A turning latch holds down the front of an airboat's battery lid. Your part is the pivot it turns on. Heights are from the top of the deck's rim.

- Below: a 4.2 mm hole through the 1.6 mm ABS rim, over epoxy that lies from 2.6 to 10 mm down. The rim is 6 mm wide, but its rounded edges leave a flat of only 2 mm. The 1 mm gap between rim and epoxy is open to the hull. Water must not get past into the hull.
- Above: the latch has a 4.2 mm bore and lies from 1.7 to 4.7 mm. Under it goes a rubber ring, 4 mm inside and 1 mm thick, which should be squeezed by about 0.2 mm for friction.
- On top: a 2.2 mm tapping screw, 9.5 mm long, with a 0.5 mm washer. It must go fully tight while the latch still turns.

The lid pulls up with 21 N, 8 mm from the axis, if someone lifts the boat by it. 6,000 a year.

The screw must tighten on the post and not on the latch. So a 4 mm journal rises 4.7 mm, level with the latch's top, and the washer seats there.

A 6 mm collar rests on the rim's flat, at two sides of the hole, and sets the height. Its top is at 0.9 mm, which leaves 0.8 mm for the 1 mm ring.

The shank goes 6.5 mm down, nearly 4 mm of it in epoxy. Even at 21 N the bond sees only about 0.4 MPa. The screw hole is 10.2 mm deep for 9 mm of screw, and stops 1 mm short of the shank's end, so no water passes through it.

Round the shank, the post as drawn doesn't seal: it has 0.06 mm of play in the rim's hole, the collar stands clear of the rim's rounded edges, and the gap below leads into the hull. So the post must go in with thickened epoxy round the top of its shank and under the whole collar.

Bending is 21 x 8 = 168 N mm. On the bored journal's 6 mm³ that is 28 MPa, which ABS carries, and the steel screw inside helps. The post is moulded, parted under the collar, with 0.5° of draft on journal, shank and hole.

The part in CadQuery (millimetres):

```python
"""Latch post. Set into the deck's rim with epoxy under its collar, and blind, so the hull stays shut; the latch's screw seats on its journal. The origin is on the rim"""

from math import radians, tan
import cadquery as cq

DRAFT = 1  # cone's default, in degrees; every cone in this part is given 0.5 instead
RIM_Z = 58.5
LEDGE_Z = 55.5
HATCH_T = 2
GASKET_T = 4
SQUEEZE = 1.3
HATCH_Z = LEDGE_Z + GASKET_T - SQUEEZE
HATCH_TOP = HATCH_Z + HATCH_T
LATCH_T = 3
POST_HOLE = 4.2
POST_DEPTH = 6.5
POST_COLLAR = 6
JOURNAL_D = 4
RING_GAP = 0.8


def cone(a, b, d, draft=DRAFT):
    """A boss or cored hole that is d across at a, and narrows toward b."""
    a, b = cq.Vector(a), cq.Vector(b)
    length = (b - a).Length
    return cq.Workplane(obj=cq.Solid.makeCone(d / 2, d / 2 - length * tan(radians(draft)), length, a, b - a))


POST_TOP = HATCH_TOP + LATCH_T


def post_shank():
    return cone((0, 0, 0), (0, 0, -POST_DEPTH), POST_HOLE - 0.06, 0.5)


top = POST_TOP - RIM_Z
post = (
    cq.Workplane("XY")
    .circle(POST_COLLAR / 2)
    .extrude(HATCH_TOP - RING_GAP - RIM_Z)
    .union(cone((0, 0, 0), (0, 0, top), JOURNAL_D, 0.5))
    .union(post_shank())
    .cut(cone((0, 0, top), (0, 0, 1 - POST_DEPTH), 1.85, 0.5))
)

result = post
```
